Under the bonnet of a vacuum gate valve, two swinging links need a fixed pivot with its axis 52.6 mm below the bonnet's face. The links are 7.5 mm thick with 14.3 mm between them, have ends of 20 mm radius, and turn through 74° on a 12 mm pin that reaches 19 mm to either side of the middle; the bonnet offers two M10 threads 56 mm apart, in line with the pin. Moving, the links push or pull with up to 3 kN, and shut they push up with 3.8 kN at 18.5° from vertical, all in a vacuum baked at 150 °C, for 10,000 cycles between services and 50 valves a year.

The pivot hangs between two links, so the boss is a T: a blade that fits between them and a base for the screws. I mill it in one piece from 304, which avoids a weld inside the vacuum.

The blade is 12.3 mm thick, leaving 1 mm on each side for a bronze thrust washer. Its 14 mm eye takes a greased bronze bush with a 12 mm bore, since bare stainless steel would gall on the pin.

Shut, the sideways part of the load is 3,800 × sin 18.5° = 1,210 N. It acts 36.6 mm below the base, and on a blade 40 mm wide this gives 1,210 × 36.6 / 3,280 = 13.5 MPa.

The base is 80 mm long and 16 mm thick. With the holes 56 mm apart, the 16 mm screw heads begin 20 mm from the middle, just beyond the end of the pin.

The model, in CadQuery:

```python
"""Pivot boss, drawn upside down: the bonnet's face is at z = 0, and z runs down from it."""

from math import acos, cos, degrees, hypot, radians, sin, sqrt
import cadquery as cq

CLEAR = {5: 5.8, 6: 6.6, 8: 9, 10: 11, 12: 13.5}
FLANGE_D = 610
SEAT_H = 1.5
PORT_Z = FLANGE_D / 2
JOINT_Z = 1091
GAP = 112
INNER_Y = GAP / 2
SEAT_Y = INNER_Y - SEAT_H
PIN = 12
BUSH_WALL = 1
LINK_T = 12.3
LINK_GAP = 1
EYE = PIN + 2 * BUSH_WALL
GATE_T = 24
SEAT_GAP = 0.1
GATE_PIN_Z = 9
GATE_Y = -SEAT_Y + SEAT_GAP + GATE_T
TOGGLE_L = 59.2
FRAME_T = 25
AXLE_Y = LINK_T / 2 + LINK_GAP + FRAME_T / 2
GATE_PIN_Y = GATE_Y - GATE_PIN_Z
TOGGLE_ANGLE = degrees(acos((AXLE_Y - GATE_PIN_Y) / TOGGLE_L))
FRAME_Z = PORT_Z + TOGGLE_L * sin(radians(TOGGLE_ANGLE))
PIVOT_X, UPPER_L, LOWER_L, PAST_CENTRE = -244, 464, 305, 2
BOSS_L, BOSS_W, BOSS_T, BOSS_HOLES, BOSS_END = 40, 80, 16, 56, 17


def polar(start, length, angle):
    return start[0] + length * cos(radians(angle)), start[1] + length * sin(radians(angle))


REACH = polar((UPPER_L, 0), LOWER_L, PAST_CENTRE)
PIVOT = (PIVOT_X, FRAME_Z + sqrt(hypot(*REACH) ** 2 - PIVOT_X ** 2))
BOSS_DROP = JOINT_Z - PIVOT[1]

base = (
    cq.Workplane("XY")
    .box(BOSS_L, BOSS_W, BOSS_T, centered=(True, True, False))
    .faces(">Z")
    .workplane()
    .rarray(1, BOSS_HOLES, 1, 2)
    .hole(CLEAR[10])
)
lug = cq.Workplane("XY").box(
    BOSS_L, LINK_T, BOSS_DROP + BOSS_END, centered=(True, True, False)
)
eye = (
    cq.Workplane("XZ", origin=(0, 0, BOSS_DROP))
    .circle(EYE / 2)
    .extrude(LINK_T, both=True)
)

result = base.union(lug).cut(eye)
```
